Air for a server power supply, 6.6 l/s, enters through this piece, which closes the underside and rear of a 1 mm steel case 204 mm long, 86 wide and 40 high; no opening may be wider than 5 mm. From the case's front, right, bottom corner (x back, y left, z up), hooks on the right wall at x 58 and 190.5 take a 1 mm lip that slides 4.5 mm forward, M3 screws come through the left wall at x 90 and 175, z 7.2, and one goes up into a foot at x 6.5, y 57.5, z 1. Both walls are notched 3.4 mm high at the rear, z 21.5, the right one also below, x 38.5-50. A fan fills x 1 to 29, y 3.5 to 43.5 over the whole height, 12 V copper starts at z 33.4, and we build 200,000 a year.

The cover is 1 mm galvanised steel from a progressive die: a floor, a lip along each side and a rear panel folded up. The floor is cut away under the fan and runs forward beside it to the foot.

The right lip is 9 mm high and notched, so that it rises past each hook and then slides in. Three half-sheared pips stand out 0.3 mm and touch the wall between the hooks. A tab on the floor enters the notch below that wall. The left lip is 11.5 mm high and carries two drawn collars tapped M3, which give the screws more thread than the bare sheet would.

The rear panel ends at z 31.4, 2 mm below the copper. Its 65 holes of 5 x 4.4 mm, with 1 mm webs, open 1,420 mm², so the air passes at about 4.6 m/s. A key 3 mm high at each side of the panel enters the wall's notch and keeps the panel from moving up or down.

CAD program (FreeCAD, mm):

```python
"""Cover."""

import FreeCAD as App
import Part
from FreeCAD import Vector

L, W, H = 204, 86, 40
T, R = 1, 1                                   # sheet, inside bend radius
BEND = T + R
M3, M3_CLEAR, M3_SINK = 3, 3.2, 4.6           # thread, clearance hole, countersink of a small flat head
COLLAR_H = 1.1
FAN = 40
FAN_DEEP = 28
FAN_Y = 23.5
FAN_PLAY = 0.4
WINDOW_Y1 = FAN_Y + FAN / 2 + FAN_PLAY
WINDOW_X = T + FAN_DEEP + 2 * FAN_PLAY + BEND
FOOT_SCREW = (6.5, 57.5)
STANDOFF_H = 5
SIDE_PLAY, NEAR_LIP, FAR_LIP, COVER_SLIDE = 0.3, 9, 11.5, 4.5
HOOK_X = (58, 190.5)
HOOK_W = 5
HOOK_REACH = 4.5
HOOK_ROOF = 2.1
PIP_X, PIP_Z, PIP_D = (91, 124, 157), 6, 1.8                # the near lip touches the wall between the hooks
FLOOR_TAB = (39, 45)
COVER_SCREWS, COVER_SCREW_Z, KEY_Z, KEY_H = (90, 175), 7.2, 21.5, 3
VENT, VENT_WEB, VENTS, EDGE_GAP = (5, 4.4), 1, (13, 5), 2   # the grille ends well under the 12 V copper
PCB_T = 1.6
PCB_X0 = 32
PCB_Z = H - STANDOFF_H - PCB_T                              # the face that carries the parts


def block(x0, x1, y0, y1, z0, z1):
    return Part.makeBox(x1 - x0, y1 - y0, z1 - z0, Vector(x0, y0, z0))


def bend(start, end, centre):
    """Quarter arc from start to end."""
    middle = (start - centre) + (end - centre)
    middle.normalize()
    return Part.Arc(start, centre + middle * (start - centre).Length, end).toShape()


y0, y1, lip_end, head = T + SIDE_PLAY, W - T, L - BEND - T, PCB_Z - EDGE_GAP


# floor with the two side lips
def yz(y, z):
    return Vector(PCB_X0, y, z)


near, far = yz(y0 + BEND, BEND), yz(y1 - BEND, BEND)
profile = Part.Wire([
    Part.makePolygon([yz(y0 + T, BEND), yz(y0 + T, NEAR_LIP), yz(y0, NEAR_LIP), yz(y0, BEND)]),
    bend(yz(y0, BEND), yz(y0 + BEND, 0), near),
    Part.makeLine(yz(y0 + BEND, 0), yz(y1 - BEND, 0)),
    bend(yz(y1 - BEND, 0), yz(y1, BEND), far),
    Part.makePolygon([yz(y1, BEND), yz(y1, FAR_LIP), yz(y1 - T, FAR_LIP), yz(y1 - T, BEND)]),
    bend(yz(y1 - T, BEND), yz(y1 - BEND, T), far),
    Part.makeLine(yz(y1 - BEND, T), yz(y0 + BEND, T)),
    bend(yz(y0 + BEND, T), yz(y0 + T, BEND), near),
])
cover = Part.Face(profile).extrude(Vector(lip_end - PCB_X0, 0, 0))
cover = cover.fuse(block(T + 0.2, PCB_X0, WINDOW_Y1, y1 - BEND, 0, T))
cover = cover.fuse(block(WINDOW_X - BEND, PCB_X0, y0 + BEND, WINDOW_Y1, 0, T))


# end wall
def xz(x, z):
    return Vector(x, y0 + BEND, z)


corner = xz(L - BEND, BEND)
profile = Part.Wire([
    Part.makePolygon([xz(L - BEND, T), xz(lip_end, T), xz(lip_end, 0), xz(L - BEND, 0)]),
    bend(xz(L - BEND, 0), xz(L, BEND), corner),
    Part.makePolygon([xz(L, BEND), xz(L, head), xz(L - T, head), xz(L - T, BEND)]),
    bend(xz(L - T, BEND), xz(L - BEND, T), corner),
])
end_wall = Part.Face(profile).extrude(Vector(0, y1 - y0 - 2 * BEND, 0))
cover = cover.fuse(end_wall)
cover = cover.fuse(block(L - T, L, y0, y1, NEAR_LIP, head))
cover = cover.fuse(block(L - T, L, 0, W, KEY_Z - KEY_H / 2, KEY_Z + KEY_H / 2))

# grille
vent = Part.makeBox(T, VENT[0], VENT[1], Vector(L - T, (W - VENT[0]) / 2, (BEND + head - VENT[1]) / 2))
vent = vent.makeFillet(0.5, [e for e in vent.Edges if e.BoundBox.XLength > T / 2])
grille = Part.makeCompound([
    vent.translated(Vector(
        0,
        (i - (VENTS[0] - 1) / 2) * (VENT[0] + VENT_WEB),
        (j - (VENTS[1] - 1) / 2) * (VENT[1] + VENT_WEB),
    ))
    for i in range(VENTS[0])
    for j in range(VENTS[1])
])
cover = cover.cut(grille)

gap = HOOK_W / 2 + 0.5
for x in HOOK_X:                                    # the lip goes up past each hook, then forward into it, by a ramp
    entry = x - COVER_SLIDE
    cover = cover.cut(block(entry - gap, x + gap, y0, HOOK_REACH, 0, HOOK_ROOF))
    ramp = Part.makePolygon([
        Vector(entry - gap, 0, 0), Vector(entry + gap + 2, 0, 0), Vector(entry + gap + 2, 0, HOOK_ROOF),
        Vector(entry + gap, 0, HOOK_ROOF + 2), Vector(entry + gap, 0, NEAR_LIP), Vector(entry - gap, 0, NEAR_LIP),
        Vector(entry - gap, 0, 0),
    ])
    cover = cover.cut(Part.Face(ramp).extrude(Vector(0, y0 + T, 0)))

entry = HOOK_X[0] - COVER_SLIDE                     # before the first hook the floor runs on flat, and bears under the wall
cover = cover.cut(block(PCB_X0, entry, y0, y0 + BEND, 0, NEAR_LIP))
cover = cover.fuse(block(PCB_X0, entry - gap, y0, y0 + BEND, 0, T))
cover = cover.fuse(block(*FLOOR_TAB, 0, y0, 0, T))

# half-sheared pips
for x in PIP_X:
    base = Vector(x, y0 + T, PIP_Z)
    cover = cover.fuse(Part.makeCylinder(PIP_D / 2, T + SIDE_PLAY, base, Vector(0, -1, 0)))
    cover = cover.cut(Part.makeCylinder(PIP_D / 2 - 0.05, SIDE_PLAY, base, Vector(0, -1, 0)))

# drawn collars, tapped M3, on the sheet's inner face
for x in COVER_SCREWS:
    base = Vector(x, y1 - T - COLLAR_H, COVER_SCREW_Z)
    cover = cover.fuse(Part.makeCylinder((M3 + T) / 2, COLLAR_H, base, Vector(0, 1, 0)))
    cover = cover.cut(Part.makeCylinder(M3 / 2, 2 * COLLAR_H, base, Vector(0, 1, 0)))

# a coined countersink, open to the underside
foot = Vector(*FOOT_SCREW, 0)
cover = cover.cut(Part.makeCylinder(M3_CLEAR / 2, T, foot))
cover = cover.cut(Part.makeCone(M3_SINK / 2, 0, M3_SINK / 2, foot))

result = cover.removeSplitter()
Part.show(result)
```
